Design the toothed shaft by which two opposed racks turn a valve's 11 mm square stem 90° and back with up to 35 Nm, 400,000 times in damp air. In mm, heights from mid-housing: racks (module 1.5, 20°, pitch lines 12.15 from the axis, gap bottoms 13.65) span ±10, their ribs pass at 10.65 between -10.1 and -14; the stem ends at -16.5; a 30 bore from -35 to -24 holds a split bearing ring 3 high and a 26.5 x 2 O-ring; a stop cam 6.35 thick with a 14.5 square hole (corners R2) sits at 10.5, pushed sideways with 3.5 kN at 13.7; a 14 bush spans 24.2 to 29.2, an O-ring above it and a 14 x 1 circlip at 35. Entering from below, it ends at 52.5 with an M6 hole, a 4 slot parallel to both squares and 10 spanner flats; 3,000 a year.

The racks' forces cancel, so the main side load is the stop's 3.5 kN. I turn the shaft from C45, hob the teeth, broach the socket and nickel plate it against damp.

The 16 teeth end at 26.55 mm across; full-height ones would reach 27.3 mm and touch the gaps' bottoms. Below them a 20 mm waist clears the ribs by 0.65 mm. It is 15.8 mm long, since a 55 mm hob needs 15 mm to run out before the journal.

The socket is a double square, so the stem fits every 45 degrees. The waist leaves 2.2 mm round its corners: 35 Nm over 995 mm³ is 35 MPa in shear.

The thickest part, the 29.5 mm journal, goes in last. The cam's square has corners turned to 18 mm, which clear the hole's R2. Above it, the bush takes three quarters of the push: 2.7 kN x 10.2 mm over 267 mm³ gives about 100 MPa.

The part in CadQuery (millimetres):

```python
"""Pinion."""

import math
import cadquery as cq

SHIM_T = 1
STEM_D = 14
SQUARE = 11
RUN = 0.04
SLIP = 0.08
SIDE = 32.5
MODULE, TEETH, SHIFT, BACKLASH, PRESSURE = 1.5, 16, 0.1, 0.1, math.radians(20)
PITCH_R, PITCH = MODULE * TEETH / 2, math.pi * MODULE
RACK_LINE = PITCH_R + SHIFT * MODULE
STUB = 0.75  # the pinion's tips are short, so that the rack's gaps are shallow and its back is deep
TIP_R = RACK_LINE + STUB * MODULE
ROOT_R = RACK_LINE - 1.25 * MODULE
PINION_ENDS, JOURNAL_D, JOURNAL_TOP, WAIST_D, GEAR_Z = (-34.5, SIDE + 20), 29.5, -25.3, 20, (-9.5, 10.5)
CAM_T = 6.35
CAM_SQUARE = 14.5
CAM_SEAT_D = 18
CAM_SEAT_TOP = GEAR_Z[1] + 6
THRUST_T = 1.5
LOWER_SEAL, LOWER_BAND = (26.8, -33.2, 2.65), (27.6, -29.5, 3.15)
PINION_CLIP = (13.4, SIDE + THRUST_T + SHIM_T, 1.1)
SOCKET_DEPTH, SOCKET_PILOT, SOCKET_PILOT_DEPTH = 19, 11.8, 20.5  # ISO 5211 double square 11
SLOT, TIP_HOLE, TIP_CENTRE = 4, (6, 5, 12, 14), 7  # VDI/VDE 3845 shaft end
SPANNER, SPANNER_L = 10, 12  # flats to turn it by without air


def turned(points, z=0):
    """A solid of revolution about Z from points of radius and height."""
    return cq.Workplane("XZ", origin=(0, 0, z)).polyline(points).close().revolve(360, (0, 0, 0), (0, 1, 0))


def groove(d, z, width):
    return cq.Workplane("XY", origin=(0, 0, z)).circle(d / 2 + 5).circle(d / 2).extrude(width)


def flats(across, z, length):
    """What the cutter takes off a shaft to leave a square."""
    return cq.Workplane("XY", origin=(0, 0, z)).rect(2 * across, 2 * across).rect(across, across).extrude(length)


def gear_tooth():
    """The tooth on +x, with its foot sunk into the root cylinder."""
    base = PITCH_R * math.cos(PRESSURE)
    involute = lambda a: math.tan(a) - a
    thick = PITCH / 2 + 2 * SHIFT * MODULE * math.tan(PRESSURE) - BACKLASH
    flank = [(r, thick / 2 / PITCH_R + involute(PRESSURE) - involute(math.acos(base / r))) for r in (base + 0.05, (base + PITCH_R) / 2, PITCH_R, (PITCH_R + TIP_R) / 2, TIP_R)]
    flank = [(r * math.cos(a), r * math.sin(a)) for r, a in flank]
    foot = (ROOT_R - 0.2, flank[0][1] + 0.4)
    root_arc = cq.Edge.makeTangentArc(cq.Vector(*flank[0]), cq.Vector(-1, -0.1), cq.Vector(*foot))
    bend = root_arc.positionAt(0.5).toTuple()[:2]
    below = lambda p: (p[0], -p[1])
    return (
        cq.Workplane("XY", origin=(0, 0, GEAR_Z[0]))
        .moveTo(*below(foot))
        .threePointArc(below(bend), below(flank[0]))
        .spline([below(p) for p in flank[1:]], includeCurrent=True)
        .threePointArc((TIP_R, 0), flank[-1])
        .spline(flank[-2::-1], includeCurrent=True)
        .threePointArc(bend, foot)
        .close()
        .extrude(GEAR_Z[1] - GEAR_Z[0])
    )


def socket_star():
    """The corners of two squares at 45 degrees, and the points where their sides cross."""
    reach = (SQUARE / 2 / math.cos(math.pi / 4), SQUARE / 2 / math.cos(math.pi / 8))
    return [(reach[k % 2] * math.cos(k * math.pi / 8), reach[k % 2] * math.sin(k * math.pi / 8)) for k in range(16)]


def pinion_profile():
    """Radius and height of the shaft without its teeth, from the top down; the blank is turned to TIP_R where they are hobbed."""
    low, high = PINION_ENDS
    shaft, seat, journal = (STEM_D - RUN) / 2, CAM_SEAT_D / 2, JOURNAL_D / 2
    return [(shaft - 0.6, high), (shaft, high - 1), (shaft, CAM_SEAT_TOP), (seat - 0.5, CAM_SEAT_TOP), (seat, CAM_SEAT_TOP - 0.5), (seat, GEAR_Z[1]), (ROOT_R, GEAR_Z[1]), (ROOT_R, GEAR_Z[0]),
            (WAIST_D / 2, GEAR_Z[0]), (WAIST_D / 2, JOURNAL_TOP), (journal, JOURNAL_TOP), (journal, low)]


low, high = PINION_ENDS
pinion = turned([(0, low), *pinion_profile()[::-1], (0, high)])

tooth = gear_tooth()
for k in range(TEETH):
    pinion = pinion.union(tooth.rotate((0, 0, 0), (0, 0, 1), k * 360 / TEETH))

for g in (LOWER_SEAL, LOWER_BAND, PINION_CLIP):
    pinion = pinion.cut(groove(*g))
pinion = pinion.cut(flats(CAM_SQUARE - SLIP, GEAR_Z[1], CAM_T))

# shaft end: centred and tapped hole, slot and spanner flats
thread, core, thread_depth, depth = TIP_HOLE
tip_hole = turned(
    [
        (0, 0),
        (TIP_CENTRE / 2, 0),
        (thread / 2, -(TIP_CENTRE - thread) / 2),
        (thread / 2, -thread_depth),
        (core / 2, -thread_depth),
        (core / 2, -depth),
        (0, -depth - 0.3 * core),
    ],
    high,
)
slot = cq.Workplane("XY", origin=(0, 0, high - SLOT)).rect(STEM_D, SLOT).extrude(SLOT)
spanner = (
    cq.Workplane("XY", origin=(0, 0, high - SPANNER_L))
    .rarray(1, SPANNER - SLIP + STEM_D, 1, 2)
    .rect(STEM_D, STEM_D)
    .extrude(SPANNER_L)
)
pinion = pinion.cut(tip_hole).cut(slot).cut(spanner)

# socket for the valve's stem
pilot = turned(
    [
        (0, 0),
        (SOCKET_PILOT / 2, 0),
        (SOCKET_PILOT / 2, SOCKET_PILOT_DEPTH),
        (0, SOCKET_PILOT_DEPTH + 0.3 * SOCKET_PILOT),
    ],
    low,
)
socket = cq.Workplane("XY", origin=(0, 0, low)).polyline(socket_star()).close().extrude(SOCKET_DEPTH)
pinion = pinion.cut(pilot).cut(socket)

result = pinion
```
